Both ends of a rotary mower's deck are open below a short steel flange. Close them so that grass can pass under but stones can't fly out. Two a machine makes 800 a year.

The flange has nine 6.6 mm holes at 63 mm pitch, 15 mm below the deck's top. A steel strip, 562 × 26 mm with the same holes on its centre line, clamps your part to the flange. Frame plates leave 580 mm between them. The blade's edge runs 62 mm below the deck's top at 86 m/s, so a 20 g stone can leave with 74 J. The cut can be set from 10 to 200 mm. At low cuts your part drags on the ground, forward and backward, all day in sun, wet and fuel drips.

It has to bend for tall grass and spring back, so I choose natural rubber sheet, 4 mm thick, with a fabric ply against tearing. It is flat, and a simple steel-rule die cuts outline, slits and holes in one stroke.

The sheet is as wide as the clamp strip, 562 mm, and 106 mm high. Its lower edge hangs 108 mm under the deck's top, 46 mm below the blade, so it covers the blade's own height. It doesn't stop every stone: at cuts above 46 mm it hangs clear of the ground, by 154 mm at the highest cut, and a stone thrown downward or off the ground can fly out under it. So people must be kept well away while the blade turns, and the test with stones must include the highest cut.

Four slits, 2 mm wide and 76 mm long, make five flaps about 110 mm wide. A tuft or a stone then lifts one flap and not the whole curtain. The slits stop 4 mm below the clamp strip, so they never run into the clamped part.

Natural rubber resists tearing well but not petrol, and sun and ozone crack it in time, so the skirt is a wearing part. Whether it holds a 74 J stone must be shown by test.

The model, in CadQuery:

```python
"""End skirt. Its row of bolts lies on x."""

import cadquery as cq

CLEAR = {3: 3.4, 4: 4.5, 5: 5.5, 6: 6.6, 8: 9, 10: 11}
SKIRT_W, SKIRT_H, SKIRT_T, FLAPS, FLAP_H = 562, 106, 4, 5, 76
STRIP_H = 26
SKIRT_BOLTS = 9
SKIRT_PITCH = 63

skirt = (
    cq.Workplane("XY", origin=(0, STRIP_H / 2 - SKIRT_H / 2, 0))
    .rect(SKIRT_W, SKIRT_H)
    .extrude(SKIRT_T)
)
slits = (
    cq.Workplane("XY", origin=(0, STRIP_H / 2 - SKIRT_H, 0))
    .rarray(SKIRT_W / FLAPS, 1, FLAPS - 1, 1)
    .slot2D(2 * FLAP_H, 2, 90)
    .extrude(SKIRT_T)
)
bolts = (
    cq.Workplane("XY")
    .rarray(SKIRT_PITCH, 1, SKIRT_BOLTS, 1)
    .circle(CLEAR[6] / 2)
    .extrude(SKIRT_T)
)

result = skirt.cut(slits).cut(bolts)
```
